Please design the lid of a robotic mower's watertight box, 15,000 a year, for sun and rain. Millimetres; X forward, Y left, Z up from the ground under the rear axle.

- Tub: 3 mm wall, joint at Z 156 on a 5 mm foam cord. Corners 419/0, 366/±93, 338/±115, 75/±115, 32/±200, -67/±200, -114/±144, plus a tail bay to X -146, Y 56 to 96.
- Screws, 3.9: 392/±74, 370/±112, 250/±128, 175/±128, 88/±128, 57/±180, -102/±180, -127/15, -127/-75.
- Guide rods, 6 mm, 255/±82, ending at Z 192.5. The cutter rises on them to Z 188 and stops against the lid.
- Height stem, 36 mm with O-ring, 255/0; thrust 20 N; knob at Z 203.
- Main board's top edge: X -84, Z 179.
- Keypad: Z 236, twelve keys at 18 pitch about -28/0, three lamps at -16, -28 and -40/43. Its board's top is at Z 227.5, with screws at -59/±47 and 3/±47.
- Sensor board: 356/0, Z 162.5.
- Lift switches: 352/±142, Z 164; their leads enter through grommets in 8 mm holes at 340/±78.
- M8 socket 133/0; M12 breather 125/70.
- Shell: M5 buffers at -66/±153, Z 214, inside 23 mm bosses that reach down to Z 246; 16 mm buffers on the tub's lugs at 278/±136, which the lid must clear; 20 mm peg at 386/0, down to Z 177.5. It floats 10 mm.

So many things meet this lid that I want them all in one moulding, and ASA stands the sun. Walls are 3 mm. The roof is at Z 193, drops to 174 at the nose, and rises as a tower to 236 for the keypad.

The lid goes on blind over rods and board. A tapered lip reaches 6 mm into the tub and centres it before the rods enter their sockets, which they do only in the last 4.5 mm. Those sockets have a lead-in, and slotted ribs gather the board's edge from 3.8 mm either way.

The stem's bore is 36.3 mm with a 20 degree lead-in below, where the O-ring enters. Ribs spread from it over the roof to carry the thrust.

A ring at the nose and a cup round each rear buffer leave the shell's pegs 10 mm all round, then stop them. Each has a slit to drain.

The sprue sits where one key's hole comes, so drilling that hole removes it.

The part in FreeCAD (millimetres):

```python
"""Upper chassis."""

import math
import FreeCAD as App
import Part
from FreeCAD import Vector


def pairs(*spots):
    """Places (x, y) on the left, and the same on the right."""
    return [(x, s * y) for x, y in spots for s in ((1, -1) if y else (1,))]


WALL = 3
CLEAR = 4.4
SMALL_PILOT = 2.3
SMALL_BOSS = 6
MOUNT_D = 16
REAR_MOUNT, REAR_MOUNT_Z = (-66, 153), 214
FRONT_MOUNT = (278, 136)
FLOAT = 10
LIMITER_X = 386
LIMITER_D = 20
RING_TOP = 183
REAR_PEG_D = 23
CUP_TOP = 255.5
SPLIT_Z = 156
LID_Z = 193
NOSE_Z = 174
TUB = [(-114, -144), (-67, -200), (32, -200), (75, -115), (338, -115), (366, -93), (419, 0), (366, 93), (338, 115), (75, 115), (32, 200), (-67, 200), (-114, 144), (-114, 104), (-146, 96), (-146, 56), (-114, 48)]
TUB_R = 14
NOSE_X = 312
GROOVE_W = 6.4
LIP = 2.2
LID_LIP = 6
LID_SCREWS = pairs((-102, 180), (88, 128), (175, 128), (250, 128), (392, 74), (57, 180)) + [(-127, 15), (-127, -75)]
ARM_SCREW = (370, 112)
WING, WING_RIBS = [(80, 120), (296, 120), (262, 146), (225, 152), (165, 147), (80, 138)], (115, 130, 145, 160, 195)  # the lid's ribbed flange along each side
LID_FORKS = [(200, 99, 182, 4), (290, 99, 182, 4)]
BREATHER = (125, 70)
TOWER, TOWER_Z = [(-76, -66), (18, -66), (18, 66), (-76, 66)], 236  # carries the keypad
STOP_SOCKET = (133, 0)  # for the lead of the two switches in the shell
KEYS = [(x, y) for x in (-10, -28, -46) for y in (27, 9, -9, -27)]  # twelve keys and three lamps
LAMPS = [(x, 43) for x in (-16, -28, -40)]
PANEL_Z = 225.9
PANEL_SCREWS = pairs((-59, 47), (3, 47))
SENSOR_Z = 162.5
SENSOR_SCREWS = pairs((351, 46))
MAIN_BOARD, MAIN_AT = (200, 100), (-85, 129)  # upright across the rear wall
BOARD_GRIPS = (-96, -50, 16, 96)
FUNNEL = 3.8
BOARD_T = 1.6
KEY_HOLE = 11
SWIVEL = (352, 166)
ARM_TOP = 150
DROP, LIFT_MAGNET = 10, (8, 15, 3)  # a lifted caster drops so far, and its ring magnet leaves a Hall switch on the lid
LIFT_SWITCH, LIFT_Y, LIFT_SCREWS, GROMMET = (11, 25.5, 3), 156, pairs((SWIVEL[0], 136), (SWIVEL[0], 148)), (340, 78)  # its size and outer end
LIFT_Z = ARM_TOP + DROP  # the clip that the lifted caster hangs on
LIFT_SEAT_Z = LIFT_Z + 1 + LIFT_MAGNET[2]  # level with the magnet's top, so that the field at the switch changes its sign as the magnet drops
CUTTER_X = 255
CUT_TRAVEL = 20
GUIDE_Y = 82
GUIDE_D = 6
GUIDES = (126, 168)
KNOB_R = 69
KNOB_Z = 203
STEM_D = 36


def tan(degrees):
    return math.tan(math.radians(degrees))


def polygon(points):
    """A closed wire through points (x, y, z)."""
    return Part.makePolygon([Vector(*p) for p in points + points[:1]])


def slab(profile, y0=-400, y1=400):
    """A side profile (x, z), run across from y0 to y1."""
    return Part.Face(polygon([(x, y0, z) for x, z in profile])).extrude(Vector(0, y1 - y0, 0))


def ruled(*sections):
    """A solid through polygons of as many corners each."""
    return Part.makeLoft([polygon(s) for s in sections], True, True)


def flip(shape):
    return shape.mirror(Vector(0, 0, 0), Vector(0, 1, 0))


def cone(x, y, root, tip, d, draft=0.6):
    """A boss, or the pin that forms a hole: d across at its tip, and wider toward its root."""
    return Part.makeCone(d / 2 + abs(tip - root) * tan(draft), d / 2, abs(tip - root), Vector(x, y, root), Vector(0, 0, tip - root))


def rod(x, y, z0, z1, d):
    return Part.makeCylinder(d / 2, abs(z1 - z0), Vector(x, y, min(z0, z1)))


def turned(*profile):
    """A profile (r, z), turned about Z."""
    return Part.Face(polygon([(r, 0, z) for r, z in profile])).revolve(Vector(0, 0, 0), Vector(0, 0, 1), 360)


def ring(corners, z=0, inset=0, radius=0):
    """A polygon (anticlockwise) with round corners, moved inward by inset."""
    points, arcs = [Vector(x, y, z) for x, y in corners], []
    for a, b, c in zip(points[-1:] + points, points, points[1:] + points[:1]):
        u, v = (b - a).normalize(), (c - b).normalize()
        left, next_left, turn = Vector(-u.y, u.x, 0), Vector(-v.y, v.x, 0), math.copysign(1, u.cross(v).z)
        mitre = (left + next_left) * (1 / (1 + u.dot(v)))
        r = turn * radius - inset if radius else 0
        centre = b + mitre * (inset + r)
        arcs.append((centre - left * r, centre - mitre * (r / mitre.Length), centre - next_left * r))
    edges = []
    for arc, following in zip(arcs, arcs[1:] + arcs[:1]):
        edges += [Part.Arc(*arc).toShape()] if radius else []
        edges.append(Part.LineSegment(arc[2], following[0]).toShape())
    return Part.Wire(edges)


def prism(corners, root, tip, draft=0.6, inset=0, radius=0):
    """A polygon raised from root to tip, narrowing by the draft."""
    return Part.makeLoft([ring(corners, root, inset, radius), ring(corners, tip, inset + abs(tip - root) * tan(draft), radius)], True, True)


def rect(x0, x1, y0, y1=None):
    y0, y1 = (-y0, y0) if y1 is None else (y0, y1)
    return [(x0, y0), (x1, y0), (x1, y1), (x0, y1)]


def rib(a, b, root, tip, thickness=1.8, draft=0.55):
    """A rib from a to b in plan, of that thickness at its root."""
    a, b = Vector(a[0], a[1], 0), Vector(b[0], b[1], 0)
    side = Vector(a.y - b.y, b.x - a.x, 0).normalize() * (thickness / 2)
    return prism([(p.x, p.y) for p in (a - side, b - side, b + side, a + side)], root, tip, draft)


def rim(inset, z0, z1, draft=0.6):
    return prism(TUB, z0, z1, draft, inset, TUB_R)


def cable_fork(x, y, z, d, root):
    """A rib from the floor or the roof, with a slot that grips a cable."""
    way = math.copysign(1, z - root)
    slot = prism(rect(x - 3, x + 3, y - d / 2, y + d / 2), z + 8 * way, z - (d / 2 + 0.5) * way, 1)
    return rib((x, 0.9 * y), (x, 1.14 * y), root, z + 7 * way, 2.8).cut(slot)


def board_slot(half, z0, z1, gather):
    """A slot for the main board's edge, that ends at z0 and opens as a funnel at z1."""
    x, throat = MAIN_AT[0] + BOARD_T / 2, z1 - math.copysign(gather, z1 - z0)
    sides = [(BOARD_T / 2 + 0.1, z0), (BOARD_T / 2 + 0.1 + abs(throat - z0) * tan(0.55), throat), (BOARD_T / 2 + gather, z1)]
    return ruled(*[[(x + u * w, v * (half + abs(z - z0) * tan(0.55)), z) for u, v in ((-1, -1), (1, -1), (1, 1), (-1, 1))] for w, z in sides])


def lid(inset):
    """The upper chassis as a solid, with every face moved inward by inset."""
    below = (LID_LIP + 1) * bool(inset)
    body = rim(WALL + 0.3 + inset - below * tan(4), SPLIT_Z - below + 1e-9, LID_Z - inset, 4)
    body = body.cut(slab([(NOSE_X - 0.6 * inset, LID_Z - inset), (NOSE_X + 10 - 0.6 * inset, NOSE_Z - inset), (460, NOSE_Z - inset), (460, 220), (NOSE_X - 0.6 * inset, 220)]))
    return body.fuse([prism(TOWER, LID_Z - 6, TOWER_Z - inset, 3, inset, 12)] + [cone(x, y, LID_Z - 6, REAR_MOUNT_Z - inset, 24 - 2 * inset, 8) for x, y in pairs(REAR_MOUNT)])


def limiter(x, y, floor, top, peg, drain):
    """A ring that a peg of the shell meets after its travel, with a slit toward drain."""
    bore = peg + 2 * FLOAT + 0.1
    hollow = cone(x, y, top + 1, floor - 2, bore - 2 * (top - floor + 2) * tan(0.6))
    return cone(x, y, floor - 1, top, bore + 4.6).cut([hollow, rib((x, y), (x + drain[0], y + drain[1]), top + 1, floor - 2, 8)])


edge, roof = -GROOVE_W - LIP, LID_Z - WALL
upper = lid(0)
upper = upper.fuse(rim(edge, SPLIT_Z, SPLIT_Z + WALL))
upper = upper.fuse(Part.makeLoft([ring(TUB, SPLIT_Z + z, WALL + inset, TUB_R) for z, inset in ((1, 0.3), (-3, 0.35), (-LID_LIP, 1.7))], True, True))  # the lip that leads it in, before rods and board meet it
for x, y in LID_SCREWS + pairs(ARM_SCREW):
    root = ring(TUB, 0, -GROOVE_W, TUB_R).distToShape(Part.Vertex(x, y, 0))[1][0][0]
    upper = upper.fuse([rod(x, y, SPLIT_Z, SPLIT_Z + WALL, 10), rib((root.x, root.y), (x, y), SPLIT_Z, SPLIT_Z + WALL, 9.6)])
wing = prism(WING, SPLIT_Z, SPLIT_Z + WALL, radius=1).fuse([rib((x, 125), (x, 139), SPLIT_Z + 1, SPLIT_Z - 5) for x in WING_RIBS])
wing = wing.cut(cone(*FRONT_MOUNT, SPLIT_Z + 4, SPLIT_Z - 1, MOUNT_D + 6))
x, half = SWIVEL[0], LIFT_SWITCH[0] / 2 + 0.2
ear = [prism([(x - half - 3, 112), (x + half + 3, 101), (x + half + 3, LIFT_Y + 0.5), (x - half - 3, LIFT_Y + 0.5)], SPLIT_Z, SPLIT_Z + WALL)]  # for the lift switch, between two ribs
ear += [rib((x + s * (half + 0.9), 97), (x + s * (half + 0.9), LIFT_Y - 12), SPLIT_Z + 1, LIFT_SEAT_Z + 2) for s in (1, -1)]
upper = upper.fuse([wing, flip(wing), *ear, *map(flip, ear), *(cone(x, y, SPLIT_Z + 1, LIFT_SEAT_Z, SMALL_BOSS) for x, y in LIFT_SCREWS)])
upper = upper.fuse(cone(CUTTER_X, 0, roof, KNOB_Z, STEM_D + 6))
upper = upper.fuse([rib((CUTTER_X, 0), (CUTTER_X + u, v), LID_Z - 1, KNOB_Z - 1.5, 2.2) for u, v in pairs((0, 106), (52, 0), (52, 52), (-95, 0), (-75, 75))])  # they bear the height screw's thrust
upper = upper.fuse([cone(CUTTER_X, y, LID_Z - 1, LID_Z + WALL, 11) for _, y in pairs((0, GUIDE_Y))])
x = CUTTER_X - KNOB_R - 2
upper = upper.fuse(prism([(x - 9, -1.9), (x, -0.7), (x, 0.7), (x - 9, 1.9)], LID_Z - 1, KNOB_Z + 6))  # the pointer for the cutting height
upper = upper.fuse(limiter(LIMITER_X, 0, NOSE_Z, RING_TOP, LIMITER_D + 0.2, (-20, 20)))
upper = upper.fuse([limiter(x, y, LID_Z, CUP_TOP, REAR_PEG_D + 0.6, (-25, -math.copysign(25, y))) for x, y in pairs(REAR_MOUNT)])
hanging = [cone(CUTTER_X, y, LID_Z, GUIDES[1] + CUT_TRAVEL, 12) for _, y in pairs((0, GUIDE_Y))] + [cable_fork(*fork, LID_Z) for fork in LID_FORKS]
hanging += [cone(x, y, TOWER_Z, PANEL_Z + BOARD_T, SMALL_BOSS) for x, y in PANEL_SCREWS] + [cone(x, y, NOSE_Z, SENSOR_Z, SMALL_BOSS) for x, y in SENSOR_SCREWS]
hanging += [cone(x, y, REAR_MOUNT_Z, REAR_MOUNT_Z - 11.5, 11) for x, y in pairs(REAR_MOUNT)]
x, top = MAIN_AT[0] + BOARD_T / 2, MAIN_AT[1] + MAIN_BOARD[1] / 2
hanging += [rib((x - 6.5, y), (x + 6.5, y), LID_Z, top - 6, 2).cut(board_slot(MAIN_BOARD[0] / 2, top + 0.2, top - 6.1, FUNNEL)) for y in BOARD_GRIPS]
hanging += [rib((u, -112), (u, 112), LID_Z, roof - 7, 1.8) for u in (100, 160)]
upper = upper.cut(lid(WALL).cut(hanging))
upper = upper.cut([rod(x, y, SPLIT_Z - 1, SPLIT_Z + WALL + 1, CLEAR) for x, y in LID_SCREWS + pairs(ARM_SCREW)])
upper = upper.cut([rod(x, y, PANEL_Z, PANEL_Z + 8.6, SMALL_PILOT) for x, y in PANEL_SCREWS] + [rod(x, y, SENSOR_Z - 1, SENSOR_Z + 9, SMALL_PILOT) for x, y in SENSOR_SCREWS])
upper = upper.cut([rod(x, y, REAR_MOUNT_Z - 9, REAR_MOUNT_Z + 1, 6) for x, y in pairs(REAR_MOUNT)])
upper = upper.cut([rod(x, y, TOWER_Z - WALL - 1, TOWER_Z + 1, d) for spots, d in ((KEYS, KEY_HOLE), (LAMPS, 4)) for x, y in spots])
upper = upper.cut([rod(*STOP_SOCKET, roof - 1, LID_Z + 1, 8.2), rod(*BREATHER, roof - 1, LID_Z + 1, 12.2), *(rod(x, y, NOSE_Z - WALL - 1, NOSE_Z + 1, 8) for x, y in pairs(GROMMET))])
upper = upper.cut([cone(x, y, LIFT_SEAT_Z + 1, SPLIT_Z - 1, SMALL_PILOT - 0.1) for x, y in LIFT_SCREWS])
# the sockets of the guide rods and the bore for the O-ring have their lead-in below, where these enter
r, mouth = GUIDE_D / 2 + 0.08, GUIDES[1] + CUT_TRAVEL
socket = turned((0, mouth - 1), (r + 2, mouth - 1), (r, mouth + 1.5), (r, LID_Z), (0, LID_Z))
upper = upper.cut([socket.translated(Vector(CUTTER_X, y, 0)) for _, y in pairs((0, GUIDE_Y))])
r = STEM_D / 2 + 0.15
bore = turned((0, roof - 1), (r + 4 * tan(20), roof - 1), (r, roof + 3), (r, KNOB_Z + 1), (0, KNOB_Z + 1))
upper = upper.cut(bore.translated(Vector(CUTTER_X, 0, 0)))

result = upper.removeSplitter()
Part.show(result)
```
